- A finger button in the top edge of a toy's hand controller. It works a small push switch.
- Datum: the switch's axis, z pointing out of the case, 0 at the case's rim; y runs up toward the controller's front.
- Switch: 3.5 mm round stem, tip at z -0.1, body at z -5.85; travel 0.25 mm, about 1.6 N. The stem carries the button and its spring returns it. The edge of the circuit board that holds the switch is at z -5.2, from y 4.0 to 5.6.
- Opening in the case: 11.1 mm wide, y -3.7 to 9.1. Behind it, from y 5.2 up, is a recess 14.1 mm wide whose outer wall is at z -3.0.
- The button is pressed onto the switch before the case closes round it. It must not come out if a child pulls.
- Indoor and garden use.
- Yearly need: 200,000.

The stem is short and carries the button, but it shouldn't have to resist a child's pull. Two ears do that. They make the button 13.5 mm wide behind an opening that draft widens to 11.5 mm at most there, a catch of at least 1 mm each side. They rest 0.3 mm behind the wall, so they don't touch in normal use.

Both ears run down the skirt from y 8.1 to y -2, past the stem. Ears at the upper end alone, y 5.5 to 8.1, would leave (5.5 - 2.5) / 5.5 of a pull at the button's middle, y 2.5, to the stem's grip. That is over half of it, and the lower end could tip out. With the long ears such a pull falls between their ends, and a pull at the button's lower edge tips it about y -2, which presses it onto the stem.

The long ears need a longer recess, or they foul the case's wall. The case's designer is asked to run it down from y 5.2 to y -2.3, with its width and its outer wall as they are. The case curves away there, so about 0.8 mm of its wall is left at the recess's lower corner on the controller's outboard side. That is thin, but small enough to fill.

The grip on the stem can then be light: a 3.47 mm bore on a 3.5 mm stem, 2.5 mm deep, with a small cone to lead it in. The socket's wall is about 1 mm and isn't strained much.

The button is a hollow cup with 1.2 mm walls, injection moulded in ABS. It stands 1.1 mm out of the rim, far more than the switch's 0.25 mm travel, so it never sinks flush. Its skirt ends 1.5 mm short of the switch's body and 0.9 mm short of the circuit board's edge. Sides have about 0.4 mm of play in the opening, and the outer edge is rounded by 1 mm for the finger.

The model, in FreeCAD:

```python
"""Shoulder button. z points out of the rim; x = y = 0 on the switch's axis."""

import math
import FreeCAD as App
import Part
from FreeCAD import Vector

DRAFT = 1
RIB_DRAFT = 0.6
TACT_STEM = 3.5
SIDE_AXIS = 4
POWER_GRIP = 2.5
SHOULDER_PRESS = 0.03
PIVOT_Z = 3
SHOULDER_W, SHOULDER_Z, SHOULDER_OUT, SHOULDER_L, SHOULDER_WALL = 10.5, (-12.5, -0.6), 1.1, 5.4, 1.2
SHOULDER_EAR_W, SHOULDER_EAR_Z, SHOULDER_EAR_T = 13.5, (-11.1, -1), 1
RADIO_T = 1.6
RADIO_TOP = PIVOT_Z - 6.5
RADIO_Z = RADIO_TOP - RADIO_T


def rise(angle):
    return math.tan(math.radians(angle))


def outline(xs, ys, z, corner=0):
    """A rectangular wire at height z, with rounded corners if corner is given."""
    (x0, x1), (y0, y1) = xs, ys
    if not corner:
        points = [Vector(x0, y0, z), Vector(x1, y0, z), Vector(x1, y1, z), Vector(x0, y1, z)]
        return Part.makePolygon(points + points[:1])
    centres = [
        Vector(x1 - corner, y1 - corner, z),
        Vector(x0 + corner, y1 - corner, z),
        Vector(x0 + corner, y0 + corner, z),
        Vector(x1 - corner, y0 + corner, z),
    ]
    sides = [Vector(corner, 0, 0), Vector(0, corner, 0), Vector(-corner, 0, 0), Vector(0, -corner, 0)]
    edges = []
    for i in range(4):
        after = (i + 1) % 4
        circle = Part.Circle(centres[i], Vector(0, 0, 1), corner)
        edges.append(Part.ArcOfCircle(circle, i * math.pi / 2, (i + 1) * math.pi / 2).toShape())
        edges.append(Part.LineSegment(centres[i] + sides[after], centres[after] + sides[after]).toShape())
    return Part.Wire(edges)


def post(d, root, tip, draft=RIB_DRAFT):
    """A drafted boss or core pin along z, d across at its tip."""
    high = abs(tip - root)
    return Part.makeCone(d / 2 + high * rise(draft), d / 2, high, Vector(0, 0, root), Vector(0, 0, tip - root))


def slab(xs, ys, root, tip, corner=0, draft=RIB_DRAFT):
    """A drafted rib or pocket along z that spans xs and ys at its tip."""
    rims = []
    for z, more in ((root, abs(tip - root) * rise(draft)), (tip, 0)):
        rims.append(outline(grown(xs, more), grown(ys, more), z, corner and corner + more))
    return Part.makeLoft(rims, True, True)


def across(width, centre=0):
    return centre - width / 2, centre + width / 2


def grown(span, more):
    return span[0] - more, span[1] + more


tall, ears = ([z - (RADIO_Z - SIDE_AXIS) for z in span] for span in (SHOULDER_Z, SHOULDER_EAR_Z))
back, crown = SHOULDER_OUT - SHOULDER_L, SHOULDER_OUT - SHOULDER_WALL

button = slab(across(SHOULDER_W - 0.2), grown(tall, -0.1), back, SHOULDER_OUT, 1.8, DRAFT)
button = button.makeFillet(1, [e for e in button.Edges if e.CenterOfMass.z > SHOULDER_OUT - 0.01])
button = button.fuse(slab(across(SHOULDER_EAR_W), ears, back, back + SHOULDER_EAR_T, 0, DRAFT)).removeSplitter()  # ears behind the shell's wall, which reach past the stem so that a pull can't tip the button out
button = button.cut(slab(across(SHOULDER_W - 0.2 - 2 * SHOULDER_WALL), grown(tall, -0.1 - SHOULDER_WALL), back - 1, crown, 0.6, DRAFT))
button = button.fuse(post(TACT_STEM + 2.1, crown + 0.5, crown - POWER_GRIP, DRAFT)).removeSplitter()
button = button.cut(Part.makeCylinder((TACT_STEM - SHOULDER_PRESS) / 2, POWER_GRIP, Vector(0, 0, crown - POWER_GRIP)))
button = button.cut(post(TACT_STEM - 0.2, crown - POWER_GRIP - 0.1, crown - POWER_GRIP + 0.4, 30))

result = button.removeSplitter()
Part.show(result)
```
